The front of a 400 V, 32 A plug enters the socket, guides four contacts and closes the wiring room. Heights are from the seam with the rear housing, forward positive.
- Socket: shroud 57.3 mm outside, at least 49.7 mm inside, 45 mm long, rim at +48.5; key 6 mm wide, out to radius 33 mm.
- Contacts on a 25 mm circle: three of 6 mm, one of 8 mm beside the key. Their 10 mm barrels have shoulders at -13.5. The socket pushes each contact back with 40 N, which the carrier's catches pass on to this part.
- Contact carrier: disc 62.1 mm across against the floor at 0; four catches 12 mm wide, in line with the contacts, hooking at -10.5 out to radius 32 mm.
- Rear collar: inside thread 70 x 3 from -5.9 to -14.7; sealing bore 70.5 mm for an O-ring 66 x 2.5 at -2.9; stop rib 225° from the key, from -14.7 back, between radius 30.9 and 33.3 mm, met at 5 N m.
- Lock tongue: 6 mm wide, radius 37.4 to 39.5 mm, up to +1.7.
- Splashed, self-extinguishing; 100,000 a year.

The socket settles the shroud, so the work lies behind it. Flame-retardant PA6 is injection moulded, with two jaws for the outside and small slides for the openings. Draft in the shroud's bore is only 0.6°, to keep it near size.

Four bosses with walls of 1.8 to 2 mm run back from the 2.5 mm floor to -13.5, where the contacts' shoulders bear. The earth boss is thicker, so the carrier enters one way only.

The O-ring groove is 66.5 mm across and 3.3 mm wide. In the 70.5 mm bore that squeezes the cord by a fifth and leaves 2 mm of wall beneath. The catch windows, 13 mm wide, lie behind the groove, on its dry side. Each takes 40 N on its rear edge when the contacts are pushed back, about 5 MPa on the catch's 0.7 mm bite.

The flange is 3.5 mm thick. Its notch for the tongue is 7.4 mm wide and 2 mm deep, so it doesn't show from the front. A tooth on the spigot's end meets the rib; at 5 N m it sees about 42 MPa, which needs a test on damp parts.

The model, in build123d:

```python
"""Front housing."""

from math import cos, radians, sin, tan
from build123d import *

EDGE, BLEND = 0.3, 0.6
DRAFT = 0.6
LEAD = 0.6
SLACK = 0.3  # room for the scatter of two mouldings
SLOPE = tan(radians(DRAFT))
SHROUD_R, SHROUD_BORE_R, SHROUD_L = 57.3 / 2, 49.7 / 2, 45
PIN_CIRCLE_R = 12.5
PHASE_D = 6
EARTH_D = 8
POLES = {0: EARTH_D, 90: PHASE_D, 180: PHASE_D, 270: PHASE_D}
KEY_W, KEY_L, KEY_X, KEY_END_L = 6, 14.5, 33, 2.5
COLLAR_R = 39
FLANGE_T = 3.5
RIM = FLANGE_T + SHROUD_L
FLOOR_TOP, FLOOR_BACK, BOSS_END, BOSS_WALL = 2.5, 0, -13.5, 2  # the bosses set the contacts' terminal screws far enough behind the spigot for an insulated driver
SPIGOT_R, SPIGOT_BORE_R, SPIGOT_END = 35, 31.2, -14.2
STOP_ANGLE, STOP_R, STOP_H, STOP_ARC = 225, 33, 2.8, 15  # a tooth on the spigot meets a rib in the rear collar when the notch faces the lock tongue
ORING_Z = -2.9
GROOVE_R = 33.25
GROOVE_W = 3.3
CATCH_Z = -10.5
CATCH_W = 12
CATCH_H = 3
SHROUD_LABEL = (25, 4, 26)
PAD_X = 40
PAD_W = 12
CHANNEL_X = 37.2
NOTCH_W = 7.4
LOCK_BITE = 1.7


def polar(r, angle, z=0, x=0):
    return (x + r * cos(radians(angle)), r * sin(radians(angle)), z)


def turned(points, x=0):
    """A profile of (r, z), or (r, z, corner radius), revolved about an upright axis at x."""
    with BuildPart() as body:
        with BuildSketch(Plane.XZ) as profile:
            Polygon(*[point[:2] for point in points], align=None)
            for r, z, radius in (point for point in points if len(point) == 3):
                fillet(profile.vertices().sort_by_distance((r, z))[0], radius)
        revolve()
    return Pos(x, 0) * body.part


def bar(x0, x1, width, z0, z1):
    """A block that lies evenly about the key's middle plane."""
    return Solid.make_box(x1 - x0, width, z1 - z0, Plane((x0, -width / 2, z0)))


def label_field(r, z, depth, height):
    """A shallow field for a label, reaching depth along x from the side of a cylinder that faces away from the key."""
    with BuildPart() as field:
        with BuildSketch(Plane.XZ), Locations((-r, z)):
            RectangleRounded(2 * depth, height, 1.5)
        extrude(amount=r, both=True)
        with Locations((0, 0, z)):
            Cylinder(r - EDGE, height + 2, mode=Mode.SUBTRACT)
    return field.part


def window(reach):
    """The way of one catch through the spigot"""
    return bar(SPIGOT_BORE_R - 2, reach, CATCH_W + 1, CATCH_Z - SLACK, CATCH_Z + CATCH_H + SLACK)


groove_top, groove_end = ORING_Z + GROOVE_W / 2, ORING_Z - GROOVE_W / 2
brim, mouth = FLANGE_T - 0.2, SPIGOT_BORE_R - SPIGOT_END * SLOPE
with BuildPart() as front:
    add(turned([(0, FLOOR_TOP), (SHROUD_BORE_R, FLOOR_TOP, BLEND), (SHROUD_BORE_R + SHROUD_L * SLOPE, RIM, BLEND),
                (SHROUD_R, RIM, BLEND), (SHROUD_R, FLANGE_T, BLEND),
                (COLLAR_R - EDGE, brim), (COLLAR_R, brim - EDGE), (COLLAR_R, EDGE), (COLLAR_R - EDGE, 0),
                (SPIGOT_R, 0), (SPIGOT_R, groove_top), (GROOVE_R, groove_top), (GROOVE_R, groove_end), (SPIGOT_R, groove_end),
                (SPIGOT_R, SPIGOT_END + LEAD), (SPIGOT_R - LEAD, SPIGOT_END), (mouth, SPIGOT_END),
                (SPIGOT_BORE_R, FLOOR_BACK, BLEND), (0, FLOOR_BACK)]))
    # Key, waisted between its two ends
    with BuildSketch(Plane.XY.offset(RIM - KEY_L)) as key:
        with Locations((KEY_X, 0)):
            Rectangle(KEY_X - SHROUD_R + 1.5, KEY_W, align=(Align.MAX, Align.CENTER))
        fillet(key.vertices().group_by(Axis.X)[-1], 1.5)
    extrude(amount=KEY_L)
    with Locations((0, KEY_W / 2), (0, -KEY_W / 2)):
        add(bar(SHROUD_R + EDGE, KEY_X + 1, 2, RIM - KEY_L + KEY_END_L, RIM - KEY_END_L), mode=Mode.SUBTRACT)
    add(label_field(SHROUD_R, *SHROUD_LABEL), mode=Mode.SUBTRACT)
    # Pad with the notch for the lock tongue
    add(bar(CHANNEL_X, PAD_X, PAD_W, 0, brim))
    add(bar(CHANNEL_X, PAD_X, NOTCH_W, 0, LOCK_BITE + SLACK), mode=Mode.SUBTRACT)
    # Tooth that ends the turn
    with BuildSketch(Plane.XZ.rotated((0, 0, STOP_ANGLE))):
        Polygon((mouth, SPIGOT_END), (mouth + 0.05, SPIGOT_END - STOP_H), (STOP_R - 0.05, SPIGOT_END - STOP_H), (STOP_R, SPIGOT_END), align=None)
    revolve(revolution_arc=STOP_ARC)
    # Bosses guide the pins; the thicker earth boss keys the carrier
    for angle, d in POLES.items():
        r, fit = d / 2 + BOSS_WALL, d / 2 + 0.1
        bore = turned([(0, BOSS_END), (fit - BOSS_END * SLOPE, BOSS_END), (fit, 0), (fit, FLANGE_T), (0, FLANGE_T)])
        boss = turned([(0, BOSS_END), (r, BOSS_END), (r + (FLOOR_TOP - BOSS_END) * SLOPE, FLOOR_TOP), (r - 0.5, FLANGE_T), (0, FLANGE_T)])
        with Locations(polar(PIN_CIRCLE_R, angle)):
            add(boss)
            add(bore, mode=Mode.SUBTRACT)
    # Windows for the carrier's catches
    with PolarLocations(0, len(POLES)):
        add(window(COLLAR_R), mode=Mode.SUBTRACT)

result = front.part
```
